Users tighten this by hand to clamp two microplates through a sprung leaf, and slacken it to swing the leaf aside.

- It runs in a bare 303 stainless post tapped 1/4-20 UNC, 15 mm deep from the top. The post is 12 mm across, with a 0.5 mm chamfer round its top edge and a recess 9.5 mm wide and 1.2 mm deep in its top.
- The leaf, 0.7 mm thick with a 6.65 mm hole, lies on the post. Its arms start to rise 7.2 mm from the axis.
- Undoing the screw must lift the leaf with it, and the leaf must then turn freely.
- It needs 4.5 turns of travel without coming out.
- The closed lid is 10.5 mm above the post's top when the screw is down.
- Hand torque up to 0.4 N m; the leaf pushes up with 14 N.
- Daily ethanol; 2,000 a year.

Bare 303 stainless, turned from bar, stands daily ethanol. But the post is 303 too, and such threads can gall when they are turned daily and dry. The thread must therefore be coated at assembly with PFPE grease, which ethanol does not dissolve.

The head is 14 mm across, which just fits between the leaf's arms, and knurled. With its foot it is 6 mm high and ends 3.8 mm under the closed lid. The foot is there to keep its pressure inside the post's top, so that tightening does not bend the arms. The post's chamfer leaves a flat only 11 mm across, which a foot of 11.5 mm would overhang by 0.25 mm all round; at 10.8 mm it stays 0.1 mm inside.

A groove of 4 mm diameter just below the leaf takes an E-clip, which lifts the leaf with the screw and leaves 0.1 mm for it to turn. Screwed down, the clip disappears into the post's recess. At 0.4 N m the groove sees 16 x 400 / (π x 4³) = 32 MPa in torsion.

The shank is 13 mm long. After 4.5 turns, 5.7 mm up, about 5 mm of thread still holds. The head is then too high for the lid, so the screw must be run down before closing.

CAD program (CadQuery, mm):

```python
"""Thumb screw; z = 0 is the underside of its foot, 0.7 above the post's top when screwed down."""

import cadquery as cq

THUMB_D, THUMB_H, THUMB_FOOT, THUMB_FOOT_H = 14, 6, 10.8, 1.2  # the foot stays inside the post's 11 mm flat
THUMB_M = 6.35
THUMB_L = 13
RELIEF = 1.5
THUMB_NECK = 4.7
BREAK = 0.5
E_GROOVE = 4
E_CLIP_T = 0.7
LEAF_PLAY = 0.1
LEAF_T = 0.7
E_GROOVE_W = E_CLIP_T + 0.05
E_GROOVE_Z = -LEAF_T - LEAF_PLAY - E_CLIP_T


def ring(outside, bore, height):
    return cq.Workplane("XY").circle(outside / 2).circle(bore / 2).extrude(height)


screw = (
    cq.Workplane("XY")
    .workplane(offset=THUMB_FOOT_H)
    .circle(THUMB_D / 2)
    .extrude(THUMB_H - THUMB_FOOT_H)  # knurled
    .edges("%CIRCLE")
    .chamfer(BREAK)
)
screw = (
    screw.union(cq.Workplane("XY").circle(THUMB_FOOT / 2).extrude(THUMB_FOOT_H))
    .union(cq.Workplane("XY").circle(THUMB_M / 2).extrude(-THUMB_L))
    .faces("<Z")
    .edges()
    .chamfer(BREAK)
    .cut(ring(THUMB_M + 1, E_GROOVE, E_GROOVE_W).translate((0, 0, E_GROOVE_Z)))
    .cut(ring(THUMB_M + 1, THUMB_NECK, RELIEF).translate((0, 0, E_GROOVE_Z - RELIEF)))
)

result = screw
```
